Last gear of a disc drive: it turns a wiping disc at 65 rpm with 1.5 N m, 2.1 N m at the current limit.

Datum: the top of the lower bearing's inner ring, on the shaft's axis.
- Pinion: bronze, 11 teeth, module 0.8, 20°, shifted by +0.4 module, 34.8 mm away. Its teeth are free from -3.3 to 8.7 mm.
- Shaft: steel, 10.5 round with four flats 8.2 apart, and a shoulder at 10.3 mm.
- Bearing housing: 20.4 across, reaching up to the datum. The bearing's inner ring is 10.6 across and turns with the shaft; its outer ring stands still.
- Room: floor at -4.2; ribs overhead at 6.3, from 8.5 mm off the axis outward; side wall at 31.6 mm.

The reduction must be 75 to 11. The gear is greased once, for life, and sees up to 75 °C. No adjustment in assembly. 120,000 a year.

At 120,000 a year and 2.1 N m, a moulded acetal gear does the work. The teeth carry 2.1 / 0.030 = 70 N. Over a width of 8 mm at module 0.8 that bends them with about 25 MPa.

The bearing's housing stands where a flat gear would lie. I make the gear a shallow cup, open downward, so that its teeth reach 3.3 mm below the datum round the housing. A 2 mm web with six ribs joins rim and hub, and six holes lighten it.

The hub fills the space between bearing and shoulder, so nothing else need hold the gear endwise. Two small feet touch only the bearing's inner ring. The square bore is 0.06 mm tight over its middle 3 mm and opens toward both ends, which lets it start by hand and still sit without play.

CAD program (FreeCAD, mm):

```python
"""Output gear. The origin is on the shaft's axis, 19.7 below the datum; z points up."""

import FreeCAD as App
import Part
from FreeCAD import Vector
from math import acos, cos, degrees, pi, radians, sin, tan

WALL, RIB, DRAFT = 2, 1.3, 0.7
SPUR_M = 0.8
GEAR_TEETH = 75
GEAR_Z, GEAR_W, GEAR_HUB_Z = 16.4, 8, 30
BEARING_W = 5
LOW_BEARING_Z = 14.7
SHAFT_D = 10.5
GEAR_FLATS = 8.2


def polar(r, angle, z=0):
    return Vector(r * cos(radians(angle)), r * sin(radians(angle)), z)


def block(x0, x1, y0, y1, z0, z1, draft=DRAFT):
    """A rib, pad or pocket, x0..x1 by y0..y1 at z0, that narrows toward z1."""
    inset = abs(z1 - z0) * tan(radians(draft))
    (low, a), (high, b) = sorted([(z0, 0), (z1, inset)])
    # A wedge tapers along y, so it is stood up onto z
    wedge = Part.makeWedge(x0 + a, low, -y1 + a, -y1 + b, x0 + b,
                           x1 - a, high, -y0 - a, -y0 - b, x1 - b)
    return wedge.rotated(Vector(0, 0, 0), Vector(1, 0, 0), 90)


def gear_outline(module, teeth, thinning):
    """Involute teeth of 20 degrees, the first on +x."""
    pressure = radians(20)
    pitch, thickness = module * teeth / 2, pi * module / 2 - thinning
    base, tip, root = pitch * cos(pressure), pitch + module, pitch - 1.25 * module

    def flank(r, side, middle):
        roll = acos(base / r)
        half = thickness / (2 * pitch) + tan(pressure) - pressure - tan(roll) + roll
        return polar(r, middle + side * degrees(half))

    edges = []
    for middle in (k * 360 / teeth for k in range(teeth)):
        rise = [flank(r, -1, middle) for r in (root, (root + tip) / 2, tip)]
        fall = [flank(r, 1, middle) for r in (tip, (root + tip) / 2, root)]
        edges += [
            Part.Arc(*rise).toShape(),
            Part.LineSegment(rise[-1], fall[0]).toShape(),
            Part.Arc(*fall).toShape(),
            Part.LineSegment(fall[-1], flank(root, -1, middle + 360 / teeth)).toShape(),
        ]
    return Part.Face(Part.Wire(edges))


def flared(d, across, z, height, angle):
    """A round of d with four flats, extruded from z (down, if height is negative), widening by angle."""
    flare = abs(height) * tan(radians(angle))
    cone = Part.makeCone(d / 2, d / 2 + flare, abs(height), Vector(0, 0, z), Vector(0, 0, height))
    half = across / 2
    return cone.common(block(-half, half, -half, half, z, z + height, -angle))


top, hub = GEAR_Z + GEAR_W, LOW_BEARING_Z + BEARING_W + 0.3
rim = SPUR_M * (GEAR_TEETH / 2 - 1.25) - 2.2

gear = gear_outline(SPUR_M, GEAR_TEETH, 0.08).extrude(Vector(0, 0, GEAR_W))
gear.translate(Vector(0, 0, GEAR_Z))
depth = GEAR_W - WALL
gear = gear.cut(Part.makeCone(rim, rim - depth * tan(radians(DRAFT)), depth, Vector(0, 0, GEAR_Z)))

hub_low = Part.makeCone(7.3, 7.4, top - 1 - hub, Vector(0, 0, hub))
hub_high = Part.makeCone(7.4, 7.3, GEAR_HUB_Z - top + 1, Vector(0, 0, top - 1))
gear = gear.fuse([hub_low, hub_high]).removeSplitter()

# Feet that stand on the bearing's inner ring only
feet = Part.makeCylinder(10.5 / 2, 0.3, Vector(0, 0, hub - 0.3))
feet = feet.common(Part.makeBox(5, 12, 1, Vector(-2.5, -6, hub - 1)))
gear = gear.fuse(feet).removeSplitter()

rib = block(6.5, rim + 0.5, -RIB / 2, RIB / 2, top - 1, hub + 0.3)
ribs = [rib.rotated(Vector(0, 0, 0), Vector(0, 0, 1), k * 60) for k in range(6)]
gear = gear.fuse(ribs).removeSplitter()

holes = [Part.makeCylinder(5, GEAR_W, polar(17.5, 30 + k * 60, GEAR_Z)) for k in range(6)]
gear = gear.cut(holes)

# A square bore, tight over its middle 3 and drafted to both ends
bore_d, flats = SHAFT_D - 0.06, GEAR_FLATS - 0.06
low, high = ((hub + GEAR_HUB_Z) / 2 + z for z in (-1.5, 1.5))
middle = Part.makeCylinder(bore_d / 2, 3, Vector(0, 0, low))
middle = middle.common(Part.makeBox(flats, flats, 3, Vector(-flats / 2, -flats / 2, low)))
for tool in (flared(bore_d, flats, low, -4, 0.55), middle, flared(bore_d, flats, high, 4, 0.55)):
    gear = gear.cut(tool)

result = gear.removeSplitter()
Part.show(result)
```
